Dust must not fall back out of a robot vacuum's bin when the fan stops or the bin is carried to the waste pail. The air comes up through a chimney in the bin, and this part closes its top.

Datum: machine centre, chimney rim z 0. The opening is x ±32.3, from the bin's front wall at y −22.8 to y −9.5; the rim round the other three sides is 1.4 mm wide. Behind it, at x −20, 0 and 20, y 2.6, stand three collars, 3.9 mm across and 0.4 high. A bar screwed down on them covers y −0.6 to 5.8.

The fan gives 0.01 bar, and 8 mm crumbs must get past at speed. It works thousands of times, among grit. 50,000 a year.

A hinge with a pin would jam in grit, so the part is its own hinge: one flat sheet of silicone, held at the rear and free in front. Flat sheet is die-cut, with no mould.

It is 0.5 mm thick. The free part weighs about 0.8 g, which over the 775 mm² that the rim and the front ledge asked for below leave open is only some 10 Pa, a hundredth of the fan's suction. So it lifts easily and falls back by itself.

At 67.4 mm it is as wide as the chimney outside, and it rests on the whole rim. The front edge stops 0.5 mm short of the bin's wall so that it doesn't rub. But as drawn the bin has nothing under that edge, and dust can slip out past it: 12.8 mm ahead of the rear rim, silicone of 2.5 MPa sags about 0.7 mm under its own weight, and about 3 mm under 10 mm of dust at 0.2 g/cm³. So the bin must get a ledge before the flap is made, and its designer is asked for one along the front wall, level with the rim and 1.3 mm wide, to y −21.5. It must be solid down to the bin's floor, which juts out as far: a hollow between the two would lock the bin in its mould. The wall grows from 2 to 3.3 mm there, so it may sink a little on the outside, where nothing seals. The flap then lies on 0.8 mm of the ledge, and the crumbs still have 12 mm to pass. Borne in front and at the rear, the silicone sags less than 0.3 mm between them under the same dust, and its edge stays on the ledge. Three 4 mm holes drop over the collars and place it. The sheet is 0.1 mm thicker than the collars are high, so the bar pinches it round them but can't crush it.

CAD program (OpenSCAD, mm):

```openscad
// Inlet flap. It lies on the bin's chimney, and about 100 Pa of suction lifts it wide.

$fn = 96;

DUCT_X = 32;
BIN_FRONT = -25.3;
FLAP_Y = 2.6;
FLAP_T = 0.5;
FLAP_SCREWS = [for (x = [-20, 0, 20]) [x, FLAP_Y]];

eps = 0.01;


module panel(x0, x1, y0, y1, radius) {
    translate([x0 + radius, y0 + radius])
        offset(r = radius)
            square([x1 - x0 - 2 * radius, y1 - y0 - 2 * radius]);
}


// Straight holes.
module holes(points, diameter, mouth, end) {
    for (point = points)
        translate([point[0], point[1], mouth - eps])
            cylinder(d = diameter, h = end - mouth + 2 * eps);
}


difference() {
    linear_extrude(FLAP_T)
        panel(-DUCT_X - 1.7, DUCT_X + 1.7, BIN_FRONT + 3, FLAP_Y + 5.1, 1);
    holes(FLAP_SCREWS, 4, 0, FLAP_T);
}
```
